Inside the lifter's head, pump and electrics must sit above two batteries. Design what carries them, about 5 kg in all, with the pump's vibration.

Datum: the floor's upper face at the head's centre; x right, y to the rear.
- Batteries fill x = ±152. Their leads rise to z = 118 and they slide out to the front.
- Side walls at x = ±178; panel switches reach back to y = -42, the rear cover starts at y = 88.
- The pump with its buffers is 123 mm high and must pass under a bar at z = 259.
- M5 screws come up through the floor at x = ±164.5, y = -14 and 74.
- M5 on top: pump buffers at x = -105 and -35, y = 4 and 76; port block at (127, -16) and (145, 24); rail at (67, -27) and (67, 43).
- A 14 mm hose rises at (114, 73) and a 4 mm tube at (136, 76).

200 a year.

The batteries must slide out under it, so it is a bridge: one sheet folded four times into a top-hat section, open at front and rear. The legs stand 153 mm from the centre inside, about 1 mm off the batteries, and the feet turn outward over the floor screws.

The top lies at z = 126.7. Its underside clears the leads by nearly 7 mm, and the pump passes under the bar with 9 mm to spare. It is 122 mm deep, from y = -37 to 85, between switches and rear cover.

It is 1.9 mm galvanised sheet, cut by laser, which needs no paint. With all 5 kg at mid-span it bends at under 60 MPa.

Holes of 6.4 mm at the feet and the rail take clinch nuts, so no spanner has to hold a nut there. Buffers and port block are screwed from below through 5.5 mm holes. Hose and tube get 19 and 8 mm holes, with room for grommets.

The model, in CadQuery:

```python
"""Shelf. The origin is the middle of its top face, at y = 24 and z = 126.65 from the brief's datum; FLOOR_Z and SHELF_TOP are heights in the whole lifter."""

import cadquery as cq

SIDES = (-1, 1)
QUARTER = 6.35
GAUGE_14 = 1.9
FLOOR_Z = 329
FLOOR_TOP = FLOOR_Z + QUARTER
CLINCH_HOLE = 6.4
SHELF_TOP, SHELF_W, SHELF_D, SHELF_Y, SHELF_FOOT, SHELF_R = 462, 310.5, 122, 24, 19.5, 2
SHELF_SCREW_X, SHELF_SCREW_Y = 164.5, (-14, 74)  # bolted from under the floor, where a spanner reaches
PUMP_X = -70
PUMP_Y = 40
BUFFER_X = 35
BUFFER_Y = 36
BLOCK_X = 136
BLOCK_Y = 4
BLOCK_SCREW = (9, 20)
RAIL_X = 67
RAIL_SCREW_Y = (-27, 43)
HOSE_AT = (114, 73)
HOSE_HOLE = 19
BEAM_TUBE_AT = (BLOCK_X, 76)
SENSE_HOLE = 8


def hat(width, height, foot, thickness):
    """Outline of a top-hat section whose crown lies under z = 0."""
    half = width / 2
    right = [
        (half, 0),
        (half, thickness - height),
        (half + foot, thickness - height),
        (half + foot, -height),
        (half - thickness, -height),
        (half - thickness, -thickness),
    ]
    return right + [(-x, z) for x, z in reversed(right)]


def corners(width, height, middle=(0, 0)):
    return [(middle[0] + a * width / 2, middle[1] + b * height / 2) for a in SIDES for b in SIDES]


SHELF_SCREWS = [(s * SHELF_SCREW_X, y) for s in SIDES for y in SHELF_SCREW_Y]
BUFFERS = corners(2 * BUFFER_X, 2 * BUFFER_Y, (PUMP_X, PUMP_Y))
BLOCK_SCREWS = [(BLOCK_X + s * BLOCK_SCREW[0], BLOCK_Y + s * BLOCK_SCREW[1]) for s in SIDES]
RAIL_SCREWS = [(RAIL_X, y) for y in RAIL_SCREW_Y]
SHELF_H = SHELF_TOP - FLOOR_TOP


def at_bend(edge):
    """True for edges at the walls, not at the tips of the feet."""
    return abs(edge.Center().x) < SHELF_W / 2 + SHELF_FOOT / 2


def inside_bend(edge):
    """True for edges on the hollow side of a bend."""
    return GAUGE_14 / 2 - SHELF_H < edge.Center().z < -GAUGE_14 / 2


shelf = (
    cq.Workplane("XZ")
    .polyline(hat(SHELF_W, SHELF_H, SHELF_FOOT, GAUGE_14))
    .close()
    .extrude(SHELF_D / 2, both=True)
)
shelf = shelf.edges("|Y").filter(lambda e: at_bend(e) and inside_bend(e)).fillet(SHELF_R)
shelf = shelf.edges("|Y").filter(lambda e: at_bend(e) and not inside_bend(e)).fillet(SHELF_R + GAUGE_14)

for spots, diameter in (
    (BUFFERS + BLOCK_SCREWS, 5.5),
    (RAIL_SCREWS + SHELF_SCREWS, CLINCH_HOLE),
    ([HOSE_AT], HOSE_HOLE),
    ([BEAM_TUBE_AT], SENSE_HOLE),
):
    shelf = shelf.cut(
        cq.Workplane("XY", origin=(0, -SHELF_Y, 0))
        .pushPoints(spots)
        .circle(diameter / 2)
        .extrude(-SHELF_H)
    )

result = shelf
```
